- This part closes a see-through micro servo from below and seats its circuit board.
- All sizes in mm from the centre of its underside; x toward the motor, z up.
- Middle case: meets it at z 4.9, outline 20.1 x 8.2. Four tongues, 2.0 long and 0.5 deep, at x -6.0 and 3.5, outer faces y ±3.55.
- Board: 11 x 5.9 x 0.6, underside centred at x -2.5, z 2.3, falling 10° toward the motor; pressed down from above near x -1.6.
- Motor: Ø6.0 at x 6.275, rear face z 1.8, solder tags 0.6 long at y ±2.0. It must not slip downward.
- Lead: three Ø0.7 cores side by side, leaving at the -x end just under z 4.9. Users tug it.
- Screws: four Ø1.0, heads Ø1.7 x 0.6, on 18.0 x 6.1, driven from below.
- Shop's least wall: 1.0 moulded, 1.5 cast.
- 200,000 a year.

A shallow tray with solid corners for the screws does the job. It is moulded in tinted transparent ABS with 1.0 walls, which are cut thinner only after moulding.

- **Board:** three ledges on each long wall are cut to the 10° slope. The walls guide the board's edges with 0.12 to 0.14 a side.
- **Motor:** a 1.2 square block rises to z 1.7, 0.1 under the can and clear of the tags, and backs the motor if it slips. The same block stops the board's lower end. The can reaches past the moulded end wall's inner face, so a Ø6.1 room is milled there, leaving about 0.7.
- **Lead:** a notch 2.3 x 0.75 takes the three cores. A rib 0.2 high leaves 0.55 for a 0.7 core and so grips it.
- **Screws:** Ø1.05 holes are drilled after moulding. Corner notches 0.3 deep give the heads flat seats, and the heads stand 0.3 proud.
- **Tongues:** rebates 0.6 deep leave 0.05 beside each tongue's outer face, and 0.5 of wall. Moulded, that wall would be half the shop's least, so the rebates are milled afterwards, in one set-up with the motor's room. The cutter is Ø0.5 and the rebates are 2.3 long; at 2.1 their round corners would foul the tongues by 0.03. The tongues still place the cover, with 0.05 each way lengthwise or 0.03 sideways before their corners touch the rounds; the screws are too loose in their holes for that.

CAD program (FreeCAD, mm):

```python
"""Bottom cover."""

import math

import FreeCAD as App
import Part
from FreeCAD import Vector

LENGTH = 20.1
WIDTH = 8.2
LOW_SEAM, HIGH_SEAM = 4.9, 12.8
WALL = 1.0  # the least wall that fills in the mould; the screw holes, the motor's room and the tongues' rebates are cut thinner afterwards
DRAFT = 0.5
EDGE_R = 0.2
INSIDE_R = 0.25
BASE_CORNER_R, BASE_EDGE_R = 0.8, 0.3
BOSS_R = 1.0
SLIP = 0.05  # play on each side of lips and keys
PLAY = 0.1  # room for a moulding's scatter
OUTPUT_X = -5.95
MAIN_CENTRES, SECOND_CENTRES, MOTOR_CENTRES = 4.65, 4.2, 0.15 * (11 + 34) / 2
LONG_PIN_X = OUTPUT_X + MAIN_CENTRES
SHORT_PIN_X = LONG_PIN_X + SECOND_CENTRES
MOTOR_X = SHORT_PIN_X + MOTOR_CENTRES
MOTOR_ROOM = 6.1
LIP_HIGH = 0.5
TONGUE_XS, TONGUE_THICK = (-6.0, 3.5), 0.45
REBATE_LONG, REBATE_CUTTER_D = 2.3, 0.5  # long enough for the cutter's round corners to clear the tongues
FINGER_X = -1.6
HEAD_NOTCH_R, HEAD_NOTCH_DEPTH = 0.95, 0.3
LEDGE_XS, LEDGE_WIDE, LEDGE_Y = (-6.8, FINGER_X, 2.4), 1.0, 2.6
REST_LONG, REST_WIDE = 1.2, 1.2  # block behind the motor, which is also the board's end stop
LEAD_NOTCH_WIDE, LEAD_NOTCH_DEEP = 2.3, 0.75
PINCH_WIDE, PINCH_HIGH = 0.3, 0.2  # rib that squeezes the lead by a fifth
SCREW_GRID = (18.0, 6.1)  # leaves 0.5 of wall beside each drilled hole
SCREW_CLEAR = 1.05
MOTOR_LONG = 10.0
MOTOR_Z = HIGH_SEAM - WALL
BOARD_LONG = 11.0
BOARD_THICK = 0.6
BOARD_X, BOARD_Z, BOARD_SLOPE = -2.5, 2.3, 10
INNER_Y = WIDTH / 2 - WALL


def inset(height):
    """How far a drafted wall moves inward over a height."""
    return height * math.tan(math.radians(DRAFT))


def grid(x_spacing, y_spacing):
    return [(i * x_spacing / 2, j * y_spacing / 2) for i in (-1, 1) for j in (-1, 1)]


def arc(centre, radius, start, end):
    """The shorter arc between two directions from its centre."""
    middle = (start + end).normalize()
    return Part.Arc(centre + start * radius, centre + middle * radius, centre + end * radius)


def joined(arcs):
    """The closed wire through the arcs, with a straight line across each gap."""
    edges = []
    for this, following in zip(arcs, arcs[1:] + arcs[:1]):
        edges.append(this.toShape())
        if this.EndPoint.distanceToPoint(following.StartPoint) > 1e-5:
            edges.append(Part.LineSegment(this.EndPoint, following.StartPoint).toShape())
    return Part.Wire(edges)


def rounded_rectangle(length, width, radius, centre):
    x, y = length / 2 - radius, width / 2 - radius
    east, north, west, south = Vector(1, 0, 0), Vector(0, 1, 0), Vector(-1, 0, 0), Vector(0, -1, 0)
    return joined([
        arc(centre + Vector(x, y, 0), radius, east, north),
        arc(centre + Vector(-x, y, 0), radius, north, west),
        arc(centre + Vector(-x, -y, 0), radius, west, south),
        arc(centre + Vector(x, -y, 0), radius, south, east),
    ])


def rectangle(length, width, centre):
    x, y = length / 2, width / 2
    corners = [(-x, -y), (x, -y), (x, y), (-x, y), (-x, -y)]
    return Part.makePolygon([centre + Vector(i, j, 0) for i, j in corners])


def edges_at(shape, z):
    return [e for e in shape.Edges if abs(e.CenterOfMass.z - z) < 1e-4]


def lower_room(z):
    """The inside of the case at a height: between two screw bosses at the output's end, and round at the motor's."""
    end = LENGTH / 2 - WALL
    d = inset(LOW_SEAM - z)
    boss = Vector(-SCREW_GRID[0] / 2, SCREW_GRID[1] / 2, z)
    # centres of the small rounds between each boss and the walls
    reach = BOSS_R + INSIDE_R
    end_x = INSIDE_R - end
    end_round = Vector(end_x, boss.y - math.sqrt(reach**2 - (end_x - boss.x) ** 2), z)
    side_y = INNER_Y - INSIDE_R
    side_round = Vector(boss.x + math.sqrt(reach**2 - (boss.y - side_y) ** 2), side_y, z)
    to_side = (side_round - boss).normalize()
    to_end = (end_round - boss).normalize()
    upper = [
        (side_round, INSIDE_R - d, Vector(0, 1, 0), to_side * -1),
        (boss, BOSS_R + d, to_side, to_end),
        (end_round, INSIDE_R - d, to_end * -1, Vector(-1, 0, 0)),
    ]

    def flip(v):
        return Vector(v.x, -v.y, v.z)

    lower = [(flip(c), r, flip(b), flip(a)) for c, r, a, b in reversed(upper)]
    x, y = end - INNER_Y, INNER_Y - d
    motor_end = Part.Arc(Vector(x, -y, z), Vector(x + y, 0, z), Vector(x, y, z))
    return joined([motor_end] + [arc(*a) for a in upper + lower])


BOARD = App.Placement(Vector(BOARD_X, 0, BOARD_Z), App.Rotation(Vector(0, 1, 0), BOARD_SLOPE))
MOTOR_REST_Z = MOTOR_Z - MOTOR_LONG - PLAY


def bottom_cover_moulding():
    board_end = BOARD.multVec(Vector(BOARD_LONG / 2, 0, BOARD_THICK)).x + PLAY
    d = inset(LOW_SEAM)
    cover = Part.makeLoft([
        rounded_rectangle(LENGTH - 2 * d, WIDTH - 2 * d, BASE_CORNER_R - d, Vector(0, 0, 0)),
        rounded_rectangle(LENGTH, WIDTH, BASE_CORNER_R, Vector(0, 0, LOW_SEAM)),
    ], True, True)
    cover = cover.makeFillet(BASE_EDGE_R, edges_at(cover, 0))
    room = Part.makeLoft([lower_room(WALL), lower_room(LOW_SEAM)], True, True)
    room = room.makeFillet(EDGE_R, edges_at(room, WALL))
    cover = cover.cut(room)

    # ledges for the board, which the long walls guide
    under_board = Part.makeBox(2 * LENGTH, 2 * WIDTH, LENGTH, Vector(-LENGTH, -WIDTH, -LENGTH))
    under_board = under_board.transformed(BOARD.toMatrix())
    ledge_deep = 2 * (INNER_Y - LEDGE_Y)
    ledges = []
    for x in LEDGE_XS:
        for way in (-1, 1):
            ledge = Part.makeLoft([
                rectangle(LEDGE_WIDE, ledge_deep, Vector(x, way * INNER_Y, WALL)),
                rectangle(LEDGE_WIDE - 2 * d, ledge_deep - 2 * d, Vector(x, way * INNER_Y, WALL + LOW_SEAM)),
            ], True, True)
            ledges.append(ledge.common(under_board))
    rest = Part.makeBox(REST_LONG, REST_WIDE, MOTOR_REST_Z - WALL, Vector(board_end, -REST_WIDE / 2, WALL))
    cover = cover.fuse(ledges + [rest]).removeSplitter()

    # notch for the lead, with the rib that relieves its strain
    notch_z = LOW_SEAM - LEAD_NOTCH_DEEP
    cover = cover.cut(Part.makeBox(3 * WALL, LEAD_NOTCH_WIDE, LEAD_NOTCH_DEEP,
                                   Vector(-LENGTH / 2 - 1.5 * WALL, -LEAD_NOTCH_WIDE / 2, notch_z)))
    pinch = Part.makeBox(PINCH_WIDE, LEAD_NOTCH_WIDE, PINCH_HIGH,
                         Vector((WALL - LENGTH) / 2 - PINCH_WIDE / 2, -LEAD_NOTCH_WIDE / 2, notch_z))
    cover = cover.fuse(pinch).removeSplitter()

    # a notch in each corner for the screw's head
    notches = []
    for x, y in grid(SCREW_GRID[0] + 2 * HEAD_NOTCH_R, SCREW_GRID[1] + 2 * HEAD_NOTCH_R):
        outline = rounded_rectangle(4 * HEAD_NOTCH_R, 4 * HEAD_NOTCH_R, HEAD_NOTCH_R, Vector(x, y, 0))
        notches.append(Part.Face(outline).extrude(Vector(0, 0, HEAD_NOTCH_DEPTH)))
    return cover.cut(notches)


moulding = bottom_cover_moulding()

# room for the motor's rear end, rebates for the middle case's tongues and the screw holes, cut in one set-up
cuts = [Part.makeCylinder(MOTOR_ROOM / 2, LOW_SEAM, Vector(MOTOR_X, 0, MOTOR_REST_Z))]
for x in TONGUE_XS:
    outline = rounded_rectangle(REBATE_LONG, 2 * (INNER_Y + TONGUE_THICK + SLIP), REBATE_CUTTER_D / 2,
                                Vector(x, 0, LOW_SEAM))
    cuts.append(Part.Face(outline).extrude(Vector(0, 0, -(LIP_HIGH + PLAY))))
for x, y in grid(*SCREW_GRID):
    cuts.append(Part.makeCylinder(SCREW_CLEAR / 2, LOW_SEAM, Vector(x, y, 0)))

result = moulding.cut(cuts).removeSplitter()
Part.show(result)
```
